Main beam of a sliding welding boom. Positions run from its front end; heights from its centre line.

Welded 30 mm hexagon bars above and below run in rollers 940 mm apart; up to 3.3 m overhangs. The front end carries 200 kg plus a 55 kg head. Those 200 kg may bend the boom 5 mm. Section up to 220 x 130 mm.

Near side:
- Rack: twelve M8 from 1,459 every 247.4, +46; 8 mm dowel at 2,820.
- Stops: M8 at 538, 562, 4,328, 4,352, -68; the last stop ends at 4,365.
- Strikers: M6 at 1,668, 1,683, +76; 3,207, 3,222, -44.
- Feeder: M8 at 45, 235, ±60.

Far side:
- Trays: M6 at 1,140, 1,620, 2,100, 2,580, 2,830, 3,310, 3,790, 4,270, +8.
- Wire case: M8 at 450, 650, +52.

Thirty a year.

Sag governs, not strength. A rectangular tube on edge puts steel where it resists bending, and its flat sides take all the fittings. I choose S355, 200 x 120 x 8 mm, sawn to 4,390 mm, which covers the last stop with 25 mm to spare.

With the two hexagon bars the section has about 45 million mm⁴. Under 200 kg at 3.3 m, with 940 mm between the rollers, the end sinks about 3 mm. Load, head and own weight give about 12 kN m at the front roller; the tube alone would carry that with 49 MPa.

The 8 mm wall gives M8 screws one diameter of thread, so no nuts are needed inside a closed tube. All holes are drilled through one wall only. The dowel hole is 7.98 mm, for a press fit; one dowel takes the rack's thrust. Corners have the stock tube's 16 mm radius.

The model, in build123d:

```python
"""Boom tube, along x. Its front end lies at x = -2420, so add 2420 to x for the position from there; z = 0 is the centre line, and the near side faces -y."""

import math
from build123d import *

DOWEL_SEAT = 7.98


def corners(a, b, at=(0, 0)):
    return [(at[0] + i * a / 2, at[1] + j * b / 2) for i in (-1, 1) for j in (-1, 1)]


def pair(a, at=(0, 0)):
    return [(at[0] + i * a / 2, at[1]) for i in (-1, 1)]


BOOM_Z = 1775
SADDLE_HALF = 540
BOOM_W, BOOM_H, BOOM_WALL, BOOM_R = 120, 200, 8, 16
MODULE = 3
PINION_TEETH = 20
PINION_X = 320
SWITCH_REACH = 50
BOOM_SWITCHES = [(-SADDLE_HALF, -44, -1), (SADDLE_HALF, 76, 1)]
REACH = (-1350, 1300)
OVERRUN = 5
BLOCK_SCREWS = (13, 37)
STRIKER_SCREWS = (27, 42)
BOOM_STOP_Z = -68
BOOM_STOPS = [(way * (SADDLE_HALF + OVERRUN) - end, way) for end, way in zip(REACH, (1, -1))]
BOOM_STRIKERS = [(x + way * SWITCH_REACH - end, z, -way) for (x, z, way), end in zip(BOOM_SWITCHES, REACH)]
BOOM_TIP = -2420
BOOM_TAIL = 1970
RACK_TEETH = 315
RACK_SCREWS = 12
RACK_SCREW_H = 16
RACK_PITCH = math.pi * MODULE
RACK_L = RACK_TEETH * RACK_PITCH
RACK_X = PINION_X - 149 * RACK_PITCH
RACK_HOLES = [(k + 0.5) * RACK_L / RACK_SCREWS for k in range(RACK_SCREWS)]
RACK_DOWELS = [RACK_L / 2]  # one dowel takes the thrust; the rack is set parallel to the ways in its screw holes
PINION_R = MODULE * PINION_TEETH / 2
BOOM_TRAY_Z = 1691
BOOM_TRAY_X = (290, -1400)
BOOM_TRAY_SCREWS, BOOM_TRAY_SCREW_H = (120, 600, 1080, 1560), 92
FEEDER_PLATE_X = -2280
FEEDER_PLATE_BOLTS = (190, 120)
CASE_X = -1870
SHELF_SCREWS = pair(200, (0, 52))
Y = Vector(0, 1, 0)
CUT = Mode.SUBTRACT
ON_BASE = (Align.CENTER, Align.CENTER, Align.MIN)


def span(size):
    """A size is a width about zero, or a pair (from, to)."""
    return sorted(size) if isinstance(size, tuple) else (-size / 2, size / 2)


def rectangle(x, y, r=0, mode=Mode.ADD):
    (x0, x1), (y0, y1) = span(x), span(y)
    with Locations(((x0 + x1) / 2, (y0 + y1) / 2)):
        RectangleRounded(x1 - x0, y1 - y0, r, mode=mode) if r else Rectangle(x1 - x0, y1 - y0, mode=mode)


def drill(points, way, d, depth):
    with Locations(*[Plane(at, z_dir=way) for at in points]):
        Cylinder(d / 2, depth, align=ON_BASE, mode=CUT)


def box_section(w, h, wall, r):
    rectangle(w, h, r)
    rectangle(w - 2 * wall, h - 2 * wall, r - wall, CUT)


with BuildPart() as part:
    with BuildSketch(Plane.YZ.offset(BOOM_TIP)):
        box_section(BOOM_W, BOOM_H, BOOM_WALL, BOOM_R)
    extrude(amount=BOOM_TAIL - BOOM_TIP)
    near, far = span(BOOM_W)
    for places, d in ((RACK_HOLES, 8), (RACK_DOWELS, DOWEL_SEAT)):
        drill([(RACK_X + s, near, PINION_R + RACK_SCREW_H) for s in places], Y, d, BOOM_WALL)
    drill([(x + way * s, near, BOOM_STOP_Z) for x, way in BOOM_STOPS for s in BLOCK_SCREWS], Y, 8, BOOM_WALL)
    drill([(x + way * s, near, z) for x, z, way in BOOM_STRIKERS for s in STRIKER_SCREWS], Y, 6, BOOM_WALL)
    drill([(x, near, z) for x, z in corners(*FEEDER_PLATE_BOLTS, (FEEDER_PLATE_X, 0))], Y, 8, BOOM_WALL)
    drill([(x + s, far, BOOM_TRAY_Z + BOOM_TRAY_SCREW_H - BOOM_Z) for x in BOOM_TRAY_X for s in BOOM_TRAY_SCREWS], -Y, 6, BOOM_WALL)
    drill([(CASE_X + x, far, z) for x, z in SHELF_SCREWS], -Y, 8, BOOM_WALL)

result = part.part
```
